Two ball bearings carry a hollow gear shaft in a robot's wrist, and something has to keep their inner rings apart. Quantity: 500 a year, one in each robot.

From the shaft's shoulder, the first bearing occupies 0 to 12 mm and the second 56 to 68 mm. Both measure 45 x 68 x 12 mm. Their seats on the shaft are 45.01 mm, and the shaft keeps that diameter between them. A circlip behind the second bearing closes the stack. The outer rings sit in a housing and don't turn, while the shaft runs at up to 2,450 rpm. The shaft's shoulder is 51 mm across.

The bevel gear on the shaft pushes along it with about 360 N at peak torque. The part must touch neither the outer rings nor the bearings' seals, and it has to slide on over the bearing seat by hand.

The gap between the rings is 44 mm, so the length is settled, and only the two diameters are open.

The bore is 45.2 mm. That leaves 0.19 mm over the seat, so the ring slides on without scraping a surface that the second bearing still has to grip. The outside is 51 mm, the same as the shaft's shoulder, so both bearings are backed to the same height on their inner rings and the seals stay free.

The wall is 2.9 mm. The chamfers leave 287 mm² of end face, on which 360 N is about 1.3 MPa, so plain S355 is enough and nothing needs hardening. What matters is that the ends are square to the bore, since a wedge-shaped spacer would tilt the rings. The ring is turned in two chuckings, and 0.5 mm chamfers keep its edges clear of the corner radii.

CAD program (OpenSCAD, mm):

```openscad
// Quill spacer: z runs along the shaft from the first bearing's face, 12 mm from the shaft's shoulder.

$fn = 96;

outside = 51;
inside = 45.2;
length = 44;
chamfer = 0.5;

// A ring's half section, with all four corners chamfered.
module half_section(r_in, r_out, h, c) {
    polygon([
        [r_in + c, 0],
        [r_out - c, 0],
        [r_out, c],
        [r_out, h - c],
        [r_out - c, h],
        [r_in + c, h],
        [r_in, h - c],
        [r_in, c]
    ]);
}

rotate_extrude()
    half_section(inside / 2, outside / 2, length, chamfer);
```
